Job: hold the removable tail of a survey drone down on its fuselage, by one screw reached from below.

Heights are from the joint face between tail and fuselage.

- Above: a plastic tail saddle with a blind socket, 8.15 mm across and 16 mm deep. The post stays in it for good.
- Below: a plastic deck with a bore of at least 8.4 mm. A recess from underneath, 12.6 mm across, ends at a shoulder 40 mm below the joint face.
- Screw: M5 × 12 with an 11.8 mm flange, sitting in that recess.
- Pull: up to 100 N in flight. The screw's preload must not load the plastic or the joint in the socket.
- The tail comes off for every transport, so the thread is used often.
- Outdoors, −10 to 60 °C. Yearly need: 120.

A thread used at every rigging should be in metal, so the post is turned from 8 mm 6061-T6 bar.

Its length follows from the joint: 16 mm in the socket and 40 mm down to the shoulder, 56 mm in all. The lower end is then level with the deck's shoulder. The screw tightens against the post's own end, while its flange laps over the deck and keeps the tail from lifting. Neither plastic nor glue carries the preload. That holds only if the end is truly level, and the plastic pieces scatter by some tenths of a millimetre. So the post is bonded with the tail seated and the screw tight in it, the flange touching the deck's shoulder. The deck's bore and joint face are waxed first, so that squeezed-out glue doesn't hold the tail there. If the post meets the bottom of the socket first, the socket is drilled deeper.

The M5 thread is 14 mm deep for a 12 mm screw, so the screw seats before it runs out of thread.

The upper end is bonded. A pull of 100 N on π × 8 × 16 = 402 mm² is only 0.25 MPa, but smooth bar gives glue little hold if the bond ages. Two grooves, 2 mm wide and 6.8 mm across at the bottom, let it lock in. Small chamfers at both ends ease the post into its bores.

The part in FreeCAD (millimetres):

```python
"""Tail post. Its lower end is z = 0, 40 below the joint face; POST_Z and POST_GROOVES are heights above the ground, with the joint face at 200. Tapped M5 from below. Its screw seats on its end and laps over the deck, so that neither glue nor nylon bears the preload; the glue keys into its grooves."""

import FreeCAD as App
import Part
from FreeCAD import Vector

POST_Z = (160, 216)
POST_D = 8
POST_THREAD = 14
POST_GROOVE = (6.8, 2)
POST_GROOVES = (204, 210)


def rod(d, z0, z1):
    """A cylinder on the z axis."""
    return Part.makeCylinder(d / 2, abs(z1 - z0), Vector(0, 0, min(z0, z1)))


long = POST_Z[1] - POST_Z[0]
post = rod(POST_D, 0, long)
post = post.makeChamfer(0.4, [e for e in post.Edges if e.CenterOfMass.z < 0.01])
post = post.makeChamfer(0.6, [e for e in post.Edges if e.CenterOfMass.z > long - 0.01])

post = post.cut(rod(5, 0, POST_THREAD))
post = post.cut(rod(4.2, POST_THREAD, POST_THREAD + 3))
post = post.cut(Part.makeCone(2.1, 0, 1.25, Vector(0, 0, POST_THREAD + 3)))

for z in POST_GROOVES:
    z0 = z - POST_Z[0]
    post = post.cut(rod(POST_D + 1, z0, z0 + POST_GROOVE[1]).cut(rod(POST_GROOVE[0], 0, long)))

result = post.removeSplitter()
Part.show(result)
```
